- The upper half of an adjustable link that raises a plate by 6 mm from a crank with 3 mm throw.
- Datum: the crank pin's axis, at the link's lower end.
- The link's upper pivot is 90.9 mm away: a fixed 4 mm pin with a polymer bush, 5.5 mm outside and 6 long. The pin is parallel to the crank pin.
- An adjusting sleeve with a right-hand M5 thread ends at 43 mm, followed by a lock nut 2.5 mm high. Inside the sleeve another threaded end reaches up to 33 mm; the two must not meet when the link is shortened by a turn or two.
- A fixed plate stands 6.5 mm to one side of the link's axis.
- Push or pull: 36 N in use, 1.2 kN if the lift jams halfway with 25 N on the crank's knob.
- 20 a year, for an ISO class 5 clean room.

This is a round rod, 58.9 mm long, with a thread at one end and an eye at the other. I turn it from stainless 303 and mill only the eye's two flats.

The M5 end is 13 mm long with its relief. It starts 4 mm from the opposite thread, which leaves 2 mm for each as the sleeve draws them together. It engages the sleeve over 6 mm; the rest takes the lock nut and lets it back off.

The eye is 10 mm across and 6 mm thick, as long as the bush that is pressed into its 5.5 mm hole. The shank is 6 mm too, so the flats run on from it without a step, and it stays 3.5 mm from the plate beside it.

The weakest section is the thread's relief, 3.8 mm across. A jammed lift loads it with 1,200 / 11.3 = 106 MPa, which 303 bears without yielding.

The part in build123d (millimetres):

```python
"""Link rod. Its origin is the tip of the M5 end, 37 mm up the link from the crank pin's axis; z runs to the upper pivot, x along that pivot's pin."""

import math
from build123d import *

X = Vector(1, 0, 0)
Z = Vector(0, 0, 1)
NEAR, FAR = -1, 1  # the sides of the eye's two flats, along x
SIDES = (NEAR, FAR)
STANDING = (Align.CENTER, Align.CENTER, Align.MIN)
THREAD_RELIEF = {5: (3.8, 1.6), 6: (4.6, 2)}  # diameter, width
CRANK_X = 764
CRANK_Z = 34
THROW, PAST_CENTRE = 3, 9  # the weight presses the crank on its stop
LINK_Y, STUD_X, STUD_Z = -96.5, 756, 127.5
LINK_FROM = 37
LINK_D, LINK_M, LINK_THREAD, EYE_D, EYE_W = 6, 5, 13, 10, 6
LINK_BUSH_D = 5.5


def about(middle, size):
    return middle - size / 2, middle + size / 2


def facing(point, way, across=None):
    """A place whose z points along way, and whose x along across."""
    return Plane(origin=point, z_dir=way, x_dir=across).location


CRANK_PIN = Vector(CRANK_X, LINK_Y, CRANK_Z) + (Z * THROW).rotate(Axis.Y, -PAST_CENTRE)
LINK_PIN = Vector(STUD_X, LINK_Y, STUD_Z)
LINK_L = (LINK_PIN - CRANK_PIN).length


def stud(d, tip, shoulder):
    """The steps of a threaded end and of the relief under its shoulder."""
    relief_d, relief_w = THREAD_RELIEF[d]
    return (d, tip, shoulder - relief_w), (relief_d, shoulder - relief_w, shoulder)


def turned(*steps):
    """Cylinders on the z axis, each (diameter, from, to)."""
    for d, start, end in steps:
        with Locations((0, 0, start)):
            Cylinder(d / 2, end - start, align=STANDING)


def end_rims(part):
    """The outer edges of a turned piece's two end faces."""
    ends = part.faces().filter_by(Plane.XY).sort_by(Axis.Z)
    return ends[0].outer_wire().edges() + ends[-1].outer_wire().edges()


def rims(part, d, *heights):
    """A turned piece's circular edges of diameter d at these heights."""
    circles = part.edges().filter_by(GeomType.CIRCLE)
    return [edge for edge in circles for z in heights if math.isclose(edge.radius, d / 2) and math.isclose(edge.arc_center.Z, z, abs_tol=1e-6)]


eye = LINK_L - LINK_FROM
with BuildPart() as rod:
    turned(*stud(LINK_M, 0, LINK_THREAD), (LINK_D, LINK_THREAD, eye - EYE_D / 2), (EYE_D, *about(eye, EYE_D)))
    chamfer([*end_rims(rod), *rims(rod, EYE_D, eye - EYE_D / 2)], 0.6)
    with Locations(*[(side * EYE_W, 0, eye) for side in SIDES]):
        Box(EYE_W, EYE_D, EYE_D, mode=Mode.SUBTRACT)
    with Locations(facing((0, 0, eye), X)):
        Hole(LINK_BUSH_D / 2)

result = rod.part
```
